Two of a small quadcopter's four rotors turn clockwise seen from above. This is their propeller.

1. It should give about 25 g of thrust at 65,000 rpm, from 1.8 mN m of shaft torque. Torque peaks at 4.2 mN m while spinning up.
2. The steel shaft is 1.0 mm in diameter and ends 4.2 mm above the 3.0 mm wide face that the hub rests on. It has no thread or flat.
3. The motor's bell, 9.7 mm across, lies 1.9 mm below that face.
4. A ring guard surrounds it, of 16.55 mm inner radius at its narrowest, with its rim 4.0 mm above the hub's seat. The blade tips must stay below the rim.
5. It meets walls and floors often. Pilots pull it off and push on a new one by hand.
6. 20,000 a year.

Frequent knocks and 20,000 a year point to a tough moulding, so I use PA6. Three blades reach 30.8 mm diameter, which leaves about 1.2 mm to the guard, and their tips stay below its rim. The pitch is 22.9 mm, with the blade angle capped at 40° near the hub.

Blade thickness falls from 0.8 mm at the root to 0.7 mm at the tip, which nylon can fill. At 65,000 rpm a blade pulls about 19 N on 2.5 mm² where it leaves the hub: 8 MPa, low for PA6.

Only the bore drives the propeller. Its lower part is a 1.02 mm guide. Above that it is 0.96 mm, gauged from 0.92 to 0.98, and grips about 2 mm of shaft. At the loosest fit, damp nylon presses with roughly 12 MPa, and 12 x 6.2 mm² x 0.2 = 15 N of friction. Peak torque needs 4.2 / 0.5 = 8.4 N. Nylon creeps and loses part of that grip with time, so the loosest fit is to be tested.

The 7.0 mm hub is cored from below to a 1.0 mm wall.

The model, in CadQuery:

```python
"""Propeller CW. Heights are from the craft's floor, so the face that the hub rests on is at z = 11.0."""

import math
import cadquery as cq

PROP_D, PROP_PITCH, BLADES = 30.8, 22.9, 3
HUB_D, HUB_FOOT, HUB_TOP, HUB_WALL, HUB_BOSS_D = 7.0, 11.0, 16.0, 1.0, 2.9
PROP_BORE, PROP_GUIDE, PROP_GRIP = 0.96, 1.02, 13.1  # 0.04 tight above the height PROP_GRIP, so that damp nylon still grips
BLADE = [(2.6, 3.4, 0.0, 12.9, 0.8), (5.0, 5.0, 0.3, 13.1, 0.75), (8.0, 6.6, 0.6, 13.3, 0.72), (11.5, 5.8, 0.3, 13.6, 0.7), (15.5, 4.0, -0.2, 14.0, 0.7)]
BLADE_STEEPEST, BLADE_LAND, BLADE_CAMBER = 40, 0.35, 0.05


def turned(points):
    """A solid of revolution about z through (radius, z)."""
    return cq.Workplane("XZ").polyline(points).close().revolve(360, (0, 0, 0), (0, 1, 0))


def blade_station(row, hand):
    """In the plane across a blade: mid-chord, the way to the leading edge, the way square to that, and the crest of the camber line."""
    radius, chord, sweep, height, _ = row
    pitch = min(math.atan(PROP_PITCH / (2 * math.pi * radius)), math.radians(BLADE_STEEPEST))
    middle = cq.Vector(hand * sweep, height)
    lead = cq.Vector(hand * math.cos(pitch), math.sin(pitch))
    up = cq.Vector(-hand * math.sin(pitch), math.cos(pitch))
    return middle, lead, up, middle + up * (BLADE_CAMBER * chord)


def blade(hand):
    sections = []
    for row in BLADE:
        middle, lead, up, crest = blade_station(row, hand)
        radius, chord, thick, land = row[0], row[1], row[4], cq.Vector(0, BLADE_LAND / 2)
        front, back = middle + lead * (chord / 2), middle - lead * (chord / 2)
        start, corner = front + land, back - land
        section = (
            cq.Workplane("YZ")
            .workplane(offset=radius)
            .moveTo(start.x, start.y)
            .spline([crest + up * (thick / 2), back + land], includeCurrent=True)
            .lineTo(corner.x, corner.y)
            .spline([crest - up * (thick / 2), front - land], includeCurrent=True)
            .close()
        )
        sections.append(section.val())
    disc = cq.Workplane("XY").circle(PROP_D / 2).extrude(HUB_TOP, both=True)
    return cq.Workplane(obj=cq.Solid.makeLoft(sections)).intersect(disc)


def hub_pocket():
    """Cores the hub out from below."""
    top = HUB_TOP - HUB_WALL
    return turned([(HUB_BOSS_D / 2, HUB_FOOT), (HUB_D / 2 - HUB_WALL + 0.05, HUB_FOOT), (HUB_D / 2 - HUB_WALL, top), (HUB_BOSS_D / 2 + 0.05, top)]).edges(">Z").fillet(0.25)


def hub_bore():
    return turned([(0, HUB_FOOT), (PROP_GUIDE / 2 + 0.2, HUB_FOOT), (PROP_GUIDE / 2, HUB_FOOT + 0.3), (PROP_GUIDE / 2, PROP_GRIP - 0.2), (PROP_BORE / 2, PROP_GRIP), (PROP_BORE / 2, HUB_TOP), (0, HUB_TOP)])


def hub_skin():
    return turned([(0, HUB_FOOT), (HUB_D / 2, HUB_FOOT), (HUB_D / 2, HUB_FOOT + 2.9), (HUB_D / 2 - 0.04, HUB_TOP), (0, HUB_TOP)]).edges(">Z").fillet(0.3)


def propeller(hand):
    prop = hub_skin()
    one = blade(hand)
    for i in range(BLADES):
        prop = prop.union(one.rotate((0, 0, 0), (0, 0, 1), i * 360 / BLADES))
    return prop.cut(hub_pocket()).cut(hub_bore())


result = propeller(-1)
```
